Closes the electronics box on the back of a measuring glove and carries the wearer's wrist tracker. 300 a year, with no money for a mould.

Datum: the rim's corner at wrist and thumb; x runs across the hand, z to the fingers.

- Box: 60 x 58 mm, corner radius 8 mm. Posts for 2 mm screws stand 5 mm in from both edges at each corner.
- Tracker: slides toward the wrist on a dovetail centred at x 30, z 29, which is 26 mm long, 14 mm wide at the neck, 18 mm at the top and 3 mm high. It must stop there. Its 3 mm pin enters 6 mm from the middle, toward the fingers.
- Two plugs at (49, 32) and (44, 16) reach the rim, and their 1.4 mm leads bend over them.
- On the thumb side a USB plug, 12.35 x 6.5 mm, enters at z 36, 4.4 mm below the rim, and needs room of 13 x 7 mm. Its socket's top lies 2.7 mm below the rim, and above it the box's wall is open to the rim, 9.6 mm wide. A round plug enters at z 22.4, 3.5 mm below the rim, and needs room of 8.6 mm.
- Pull on those two cables must not reach their sockets.

With no mould to pay for, the lid is sintered in PA12, lying flat. Rail, stop and cable saddle grow with it as one piece.

The plate is 3 mm thick with a 2 mm radius round its top. Over the two inner plugs it is hollowed by 1.8 mm, which clears their 1.4 mm leads and leaves 1.2 mm of roof. The screw heads are sunk and also bear on 1.2 mm.

The dovetail follows the tracker's sizes. A block 5 mm high closes its wrist end, so the tracker can't slide through. The pin's hole is 3.2 mm wide and 4 mm deep, which leaves 2 mm below it and keeps dust out of the box.

Beside the rail, near the thumb's edge, stands a saddle 3.2 mm high with a tunnel of 3.2 x 1.6 mm. A cable tie through it holds both leads. A small tongue on the edge closes the box's wall above the USB socket, and the edge is relieved for both plugs.

The part in CadQuery (millimetres):

```python
"""Housing lid. With a dovetail rail on which the wrist tracker slides to a stop, a hole for its locking pin, and a saddle for the leads' tie.
The brief's datum, the rim's corner at wrist and thumb, lies here at x = -16, y = 34.5, z = 48; y points up, out of the box."""

import cadquery as cq

CLEAR = {1.6: 1.8, 2: 2.2}
SEAT = {2: 4.2}
CASE = (-16, 44, 48, 106)  # x from, x to, z from, z to
CASE_TOP = 34.5
CASE_WALL = 2.2
CASE_R = 8
LID_T, LID_R = 3.0, 2.0
LID_SCREWS = [(x, z) for x in (CASE[0] + 5, CASE[1] - 5) for z in (CASE[2] + 5, CASE[3] - 5)]
MAIN_Y, MAIN_T = 27.5, 1.0
USB_Z, USB_SETBACK, USB = 84, 1.2, (8.94, 3.26, 7.35)  # USB Type-C socket; both leads leave toward the thumb, clear of the wrist
USB_BOOT = (13.0, 7.0)  # room for a USB Type-C plug's overmould, 12.35 x 6.5
JACK_Z, JACK_SETBACK, JACK, JACK_BOOT = 70.4, 2.4, (8.0, 5.0, 9.3), 8.6  # socket for a 3.5 x 1.35 barrel plug, and room for its overmould
SADDLE, TIE_WAY = (-13, -5.5, 60, 66, 3.2), (3.2, 1.6)  # a cable tie holds both leads here: x from, x to, z from, z to, height
MAIN_SOCKETS = {"trunk": (33, 80, 90), "camera": (28, 64, 0)}
DOVETAIL = (14, 77, 26, 14, 18, 3)  # the tracker's rail: middle, length, neck, top, height
RAIL_STOP, RAIL_PIN_AT, RAIL_PIN_D = (3, 5), 6, 3.2  # the stop at its wrist end, length and height; the hole for the tracker's pin lies off the middle


def slab(x0, x1, z0, z1, y, height, r):
    """A plate standing on y, its upright edges rounded."""
    return (
        cq.Workplane("ZX", origin=((x0 + x1) / 2, y, (z0 + z1) / 2))
        .box(z1 - z0, x1 - x0, height, centered=(True, True, False))
        .edges("|Y")
        .fillet(r)
    )


def plug_room():
    """Both plugs' overmoulds reach their sockets."""
    board = MAIN_Y + MAIN_T
    usb = (
        cq.Workplane("YZ", origin=(CASE[0] - 1, board + USB[1] / 2, USB_Z))
        .box(USB_BOOT[1], USB_BOOT[0], USB_SETBACK + 1, centered=(True, True, False))
        .edges("|X")
        .fillet(1)
    )
    jack = (
        cq.Workplane("YZ", origin=(CASE[0] - 1, board + JACK[1] / 2, JACK_Z))
        .circle(JACK_BOOT / 2)
        .extrude(JACK_SETBACK + 1)
    )
    return usb.union(jack)


x, z, length, neck, top, high = DOVETAIL
roof, end, tie = CASE_TOP + LID_T, z - length / 2, (SADDLE[0] + SADDLE[1]) / 2

lid = slab(*CASE, CASE_TOP, LID_T, CASE_R).faces(">Y").edges().fillet(LID_R)

rail = (
    cq.Workplane("XY", origin=(x, roof, end))
    .polyline([(-neck / 2, 0), (neck / 2, 0), (top / 2, high), (-top / 2, high)])
    .close()
    .extrude(length)
    .edges("|Z and >Y")
    .fillet(0.5)
)
stop = slab(x - top / 2 - 2, x + top / 2 + 2, end - RAIL_STOP[0], end, roof, RAIL_STOP[1], 1)

saddle = slab(*SADDLE[:4], roof, SADDLE[4], 1)
tie_way = cq.Workplane("XY", origin=(tie - TIE_WAY[0] / 2, roof, SADDLE[2])).box(
    TIE_WAY[0], TIE_WAY[1], SADDLE[3] - SADDLE[2], centered=False
)

usb_top = MAIN_Y + MAIN_T + USB[1] + 0.3
usb_wall = cq.Workplane("XY", origin=(CASE[0], usb_top, USB_Z - 4.5)).box(
    CASE_WALL, CASE_TOP - usb_top, 9, centered=False
)

sockets = (
    cq.Workplane("ZX", origin=(0, CASE_TOP, 0))
    .pushPoints([(at[1], at[0]) for at in MAIN_SOCKETS.values()])
    .circle(16 / 2)
    .extrude(1.8)
)

lid = (
    lid.union(rail)
    .union(stop)
    .union(saddle)
    .union(usb_wall)
    .cut(tie_way)
    .cut(plug_room())
    .cut(sockets)
)

result = (
    lid.copyWorkplane(cq.Workplane("ZX", origin=(0, roof + high, 0)))
    .pushPoints([(z + RAIL_PIN_AT, x)])
    .hole(RAIL_PIN_D, 4)
    .copyWorkplane(cq.Workplane("ZX", origin=(0, roof, 0)))
    .pushPoints([(sz, sx) for sx, sz in LID_SCREWS])
    .cboreHole(CLEAR[2], SEAT[2], LID_T - 1.2)
)
```
